- Holds a survey boat's folding port thruster arm to the transom. Datum: pivot axis; x forward, y outboard, z up.
- Transom: flat face at x 24 mm. Three M5 rivet nuts at (y, z) = (-23, -27), (-23, 25) and (22.5, -6.5); their heads are 10 mm across and stand 1.3 mm proud.
- Arm: hub radius 17 mm, 20 mm wide over its bushes, turning 90 degrees on an 8 mm bolt. When running, its heel bears forward on a flat at x 18. When stowed, its shin bears forward on a flat at x -11, from z 19 to 23.
- A lock sleeve with an M12 x 1 thread enters from above on the z axis. Its shoulder seats at z 27, which leaves its lower end 0.3 mm clear of the hub.
- Thrust: 70 N either way, 95.5 mm below the pivot.
- Worst case: a 243 N blow aft, 144 mm below the pivot. The lock pin then loads the sleeve with about 2 kN.
- Fresh water; 100 a year.

Pivot, lock thread and heel stop must keep their places to one another, so I mill all three in one block of 6061-T6. At 100 a year a casting tool isn't worth it, and a casting would need the same machining.

The fork is 20.2 mm wide, which leaves 0.2 mm of side play. Each cheek is 7.3 mm thick. In the blow the pivot carries about 2.3 kN, or 2,300 / (2 × 8 × 7.3) = 20 MPa on the holes. The roof starts 2 mm above the hub and is 8 mm thick, tapped right through for the sleeve.

The back is 6 mm thick and spreads beyond the fork to reach the three screws. Counterbores 10.5 mm across and 1.3 mm deep take the nuts' heads, so the back can lie on the transom. If the lowest screw alone held the blow, it would carry 243 × 177 / 60 = 0.72 kN, about 50 MPa in an M5.

The model, in build123d:

```python
"""Port bracket."""

from build123d import *

TRANSOM_X = 14
NUT_HEAD_D = 10
NUT_HEAD = 1.3
M5_CLEAR = 5.5
PIVOT_X = -10
BACK_T, BACK = 6, [(-30, -34, 6), (-14, -34, 6), (29.5, -13, 6), (29.5, 0, 6), (19, 28, 4), (-30, 33, 6)]
BRACKET_SCREWS, NUT_ROOM_D, NUT_ROOM = [(-23, -27), (-23, 25), (22.5, -6.5)], NUT_HEAD_D + 0.5, NUT_HEAD
BACK_X = TRANSOM_X - BACK_T - PIVOT_X
CHEEK_X, CHEEK_LOW, CHEEKS_W, FORK_W, ROOF_Z, BRACKET_TOP, FORK_R = -11, -12, 34.8, 20.2, 19, 27, 4
PIVOT_D = 8
LOCK_THREAD = 12
LOW = (Align.CENTER, Align.CENTER, Align.MIN)


def outline(points, plane=Plane.XZ):
    """A closed sketch through points (u, v); a third number rounds that corner."""
    with BuildSketch(plane) as sketch:
        corners = [p[:2] for p in points]
        Polygon(*corners, align=None)
        for u, v, radius in (p for p in points if len(p) > 2):
            fillet(sketch.vertices().sort_by_distance((u, v, 0))[0], radius)
    return sketch.sketch


FORK = [(-CHEEKS_W / 2, CHEEK_LOW, 2), (-FORK_W / 2, CHEEK_LOW, 2), (-FORK_W / 2, ROOF_Z, FORK_R), (FORK_W / 2, ROOF_Z, FORK_R),
        (FORK_W / 2, CHEEK_LOW, 2), (CHEEKS_W / 2, CHEEK_LOW, 2), (CHEEKS_W / 2, BRACKET_TOP, 3), (-CHEEKS_W / 2, BRACKET_TOP, 3)]

with BuildPart() as bracket:
    extrude(outline(BACK, Plane.YZ.offset(BACK_X)), BACK_T, dir=(1, 0, 0))
    with Locations(*[Location((BACK_X + BACK_T, y, z), (0, 90, 0)) for y, z in BRACKET_SCREWS]):
        CounterBoreHole(M5_CLEAR / 2, NUT_ROOM_D / 2, NUT_ROOM, BACK_T)
    extrude(outline(FORK, Plane.YZ.offset(CHEEK_X)), BACK_X - CHEEK_X, dir=(1, 0, 0))
    with Locations(Rot(90, 0, 0)):
        Hole(PIVOT_D / 2)
    Cylinder(LOCK_THREAD / 2, BRACKET_TOP, align=LOW, mode=Mode.SUBTRACT)

result = bracket.part
```
